Under each arm of a small quadcopter a lamp shines down through the arm's bottom cover. The part wanted here closes the opening, passes the light and holds the lamp. Heights count upward from the cover's outer face.
- Cover: 1.1 mm thick, with a 3.6 mm square window, corner radius 0.6 mm. The part goes in from inside.
- Lamp: 3 mm LED, head down, 5.16 mm long including a flange 3.8 mm across and 1 mm thick; 1 mm of cropped leads stands above the flange.
- Room: 6.8 mm between the arm's flanks, roof at 7.9 mm. A 0.85 mm motor lead passes on each side of the flange, down to a height of 6 mm.
- Nothing may stand proud of the cover.
- Knocks in grass and on gravel; 10 mA of lamp current.
- 240,000 a year.

One clear piece can be both window and lamp holder, which saves a part in every arm. Polycarbonate suits it, since it is transparent and takes knocks from gravel. It is injection moulded.

A 3.45 mm square fills the cover's window and ends flush with its outer face. Above it the part widens to a 5.4 mm cup, which rests on the inside of the cover. That shoulder gives the glue a face, and the lens cannot fall out.

The cup's bore is 3.1 mm and stops 1.2 mm above the outer face. The LED goes in head down until its flange rests on the rim at 5.5 mm; its tip then stays 0.14 mm clear of the floor. The bore is 0.1 mm wider than the lamp and does not grip it, so a drop of glue at the flange holds it down. Flange and leads end at 7.5 mm, under the roof. The motor leads pass over the rim beside the flange.

The bore has a lead-in at its mouth. Parted under the cup, the piece needs no slide.

CAD program (OpenSCAD, mm):

```openscad
// Lamp lens, drawn in its place in the arm: the cover's outer face is z = 15.9, and the rotor's axis is x = y = 0.

$fn = 96;

WALL = 1.0;
DRAFT = 0.6;
PLAY = 0.15;
BEAM_BOTTOM = 16;
// the lamp stands on its head in the lens
LIGHT_X = -26.3;
LIGHT_Z = 21.4;
LIGHT_SIZE = [3.6, 3.6];
LIGHT_CUP = 5.4;

seat = BEAM_BOTTOM + WALL;
eps = 0.01;

function lean(height, draft = DRAFT) = abs(height) * tan(draft);

// A prism with round corners, size at z0, that narrows from z0 up to z1.
module drafted(size, r, z0, z1, draft = DRAFT) {
    hull()
        for (x = [-1, 1], y = [-1, 1])
            translate([x * (size[0] / 2 - r), y * (size[1] / 2 - r), z0])
                cylinder(h = z1 - z0, r1 = r, r2 = r - lean(z1 - z0, draft));
}

// A round hole that narrows from z0 down to z1, d across midway, with its lead-in at z0: here the lamp's bore.
module pilot(z0, z1, d) {
    taper = lean(z1 - z0) / 2;
    rotate_extrude()
        polygon([
            [0, z1],
            [d / 2 - taper, z1],
            [d / 2 + taper, z0 - 0.25],
            [d / 2 + 0.25, z0],
            [d / 2 + 0.25, z0 + eps],
            [0, z0 + eps]
        ]);
}

translate([LIGHT_X, 0, 0])
    difference() {
        union() {
            drafted(LIGHT_SIZE - [PLAY, PLAY], 0.6, BEAM_BOTTOM - 0.1, seat + eps, draft = 0);
            drafted([LIGHT_CUP, LIGHT_CUP], 2, seat, LIGHT_Z);
        }
        pilot(LIGHT_Z, seat + 0.1, 3.1);
    }
```
